- 480 a year. Two shells enclose each motor pod of a drone, one above and one below the arm.
- Datum: the rotor axis at x = y = 0, the pod's mid-plane at z = 0, the arm toward -x.
- Motor seat: a face at z = 40, with M3 threads at (-35, ±20) and (40, 10). The lower face has the same pattern, turned over about x.
- Motor: a 66 mm foot on that face, a 112 mm flange from z = 46 to 50, a 113 mm drum turning above z = 54. Its wires come down at y = 46.5.
- Arm: a 50 mm tube that crosses the mid-plane at x = -175, at 4°. Its socket, 58 mm across, lies between x = -123 and -57.
- Inside: two motor controllers, x = -28 to 50, y and z to ±27, that need moving air. Their lamps end at x = 62, within y = ±17 and z = ±10, and must be seen.
- Rain, sun and spray, -20 to 45 °C.

At 480 a year one mould pays, provided that the same shell fits above and below. The screw pattern allows that, so I split the pod at its mid-plane. ASA stands sun and rain.

The wall is about 2 mm everywhere, with 1 mm inside and 3 mm outside radii. A barrel of 143 mm tapers into a neck that ends 2.5 mm clear of the arm tube. The sides lean about 3° or more, so the shell leaves the tool.

Eight vents, 7 mm wide and 22 mm high, cool the controllers, and a window 34 mm wide shows the lamps. All of them run out at the parting, so the core forms them and the mould needs no slides.

The deck lies on the seat with a 68 mm window round the motor's foot, two 12 mm holes, one for the wires and one for air, and three for M3 screws. Around the motor a well of 57 mm radius at its floor and 58 mm at its rim clears the flange. The rim stops at z = 50, 4 mm short of the turning drum.

On the lower shell the hollow rim hangs 8 mm below the deck. Without drains it keeps about 20 ml of rain, which can freeze there, so four 4 mm holes run through the rim, on a 125 mm circle at 45° to the x axis. They lie along the mould's draw, so it still needs no slides. On the upper shell they let in a little rain, which falls beside the controllers and leaves through the lower one.

CAD program (CadQuery, mm):

```python
"""Pod shell."""

import math
import cadquery as cq

SIDES = (-1, 1)
CLEAR = {3: 3.4, 4: 4.5, 5: 5.5, 6: 6.6}  # ISO 273 clearance holes
POD_NECK = 175
SEAT_HALF = 40
SHELL_SCREWS = [(-35, -20), (-35, 20), (40, 10)]
SHELL_WALL, SHELL_WINDOW, PHASE_R = 2, 68, 46.5
BARREL, MOTOR_WELL = [(71.5, 0), (70, 28), (67, 50)], (57, 58)
SHELL_FILLET, SHELL_ROUND = SHELL_WALL / 2, 1.5 * SHELL_WALL  # inside and outside corners
NECK_ROWS = [(-POD_NECK, 29.5, 29.5), (-125, 41.5, 40), (-30, 58, 47)]  # station, half width, half height
NECK_DRAFT = 3.5  # at the parting
VENT_ANGLES = [side * angle for side in SIDES for angle in (66, 78, 90, 102)]
RIM_DRAIN, RIM_DRAINS = 4, [(x * 44.2, y * 44.2) for x in SIDES for y in SIDES]  # let rain out of the lower shell's hollow rim


def tan(degrees):
    return math.tan(math.radians(degrees))


def outline(corners):
    """A polygon; a corner with a third number is rounded to that radius."""
    sketch = cq.Sketch().polygon([corner[:2] for corner in [*corners, corners[0]]])
    for u, v, radius in (corner for corner in corners if len(corner) == 3):
        sketch = sketch.vertices(cq.selectors.NearestToPointSelector((u, v, 0))).fillet(radius).reset()
    return sketch


def pod_body(inset):
    """The upper half of a pod as a solid: its skin, or with an inset the room inside."""
    (r0, _), (r1, z1), (r2, z2) = BARREL
    floor, top = SEAT_HALF + SHELL_WALL - inset, z2 - inset
    foot, rim = (r + inset * 0.9 for r in MOTOR_WELL)
    concave, convex = SHELL_FILLET + inset, SHELL_ROUND - inset

    sections = []
    for x, half_width, half_height in NECK_ROWS:
        w, h = half_width - inset, half_height - inset
        sections.append(
            cq.Workplane("YZ", origin=(x, 0, 0))
            .spline(
                [(w, 0), (0.72 * w, 0.72 * h), (0, h), (-0.72 * w, 0.72 * h), (-w, 0)],
                tangents=[(-tan(NECK_DRAFT), 1), (-tan(NECK_DRAFT), -1)],
            )
            .close()
            .val()
        )
    neck = cq.Workplane(obj=cq.Solid.makeLoft(sections))
    neck = neck.cut(cq.Workplane("XY").circle((MOTOR_WELL[1] + r2) / 2).extrude(z2))  # the neck ends in the barrel's rim

    profile = outline([
        (0, 0),
        (r0 - inset, 0),
        (r1 - inset, z1, 30 - inset),
        (r2 - inset * 0.8, top, convex),
        (rim, top, convex),
        (foot, floor, concave),
        (0, floor),
    ])
    barrel = cq.Workplane("XZ").placeSketch(profile).revolve(360, (0, 0, 0), (0, 1, 0))

    # the seam between neck and barrel
    return (
        neck.union(barrel)
        .edges()
        .filter(lambda e: e.geomType() == "BSPLINE" and e.Center().x > -r0 and e.Center().z > 1)
        .fillet(concave)
    )


def pod_openings():
    """Vents and the lamp's window, open to the parting."""
    openings = cq.Workplane("XY")
    for angle, half, height in [(0, 17, 12), *[(angle, 3.5, 22) for angle in VENT_ANGLES]]:
        profile = outline([(-half, -1), (half, -1), (half - 1.4, height, 2), (1.4 - half, height, 2)])
        opening = cq.Workplane("YZ", origin=(64, 0, 0)).placeSketch(profile).extrude(10)
        openings = openings.add(opening.rotate((0, 0, 0), (0, 0, 1), angle))
    return openings.combine()


def pod_deck_holes():
    return (
        cq.Workplane("XY", origin=(0, 0, SEAT_HALF))
        .circle(SHELL_WINDOW / 2)
        .pushPoints([(0, PHASE_R), (0, -PHASE_R)])
        .circle(12 / 2)
        .pushPoints(SHELL_SCREWS)
        .circle((CLEAR[3] + 0.4) / 2)
        .extrude(SHELL_WALL)
    )


def make_pod_shell():
    shell = pod_body(0)
    for void in (pod_body(SHELL_WALL), pod_openings(), pod_deck_holes()):
        shell = shell.cut(void)
    drains = (
        cq.Workplane("XY", origin=(0, 0, SEAT_HALF + SHELL_WALL))
        .pushPoints(RIM_DRAINS)
        .circle(RIM_DRAIN / 2)
        .extrude(BARREL[-1][1] - SEAT_HALF)
    )
    return shell.cut(drains)


result = make_pod_shell()
```
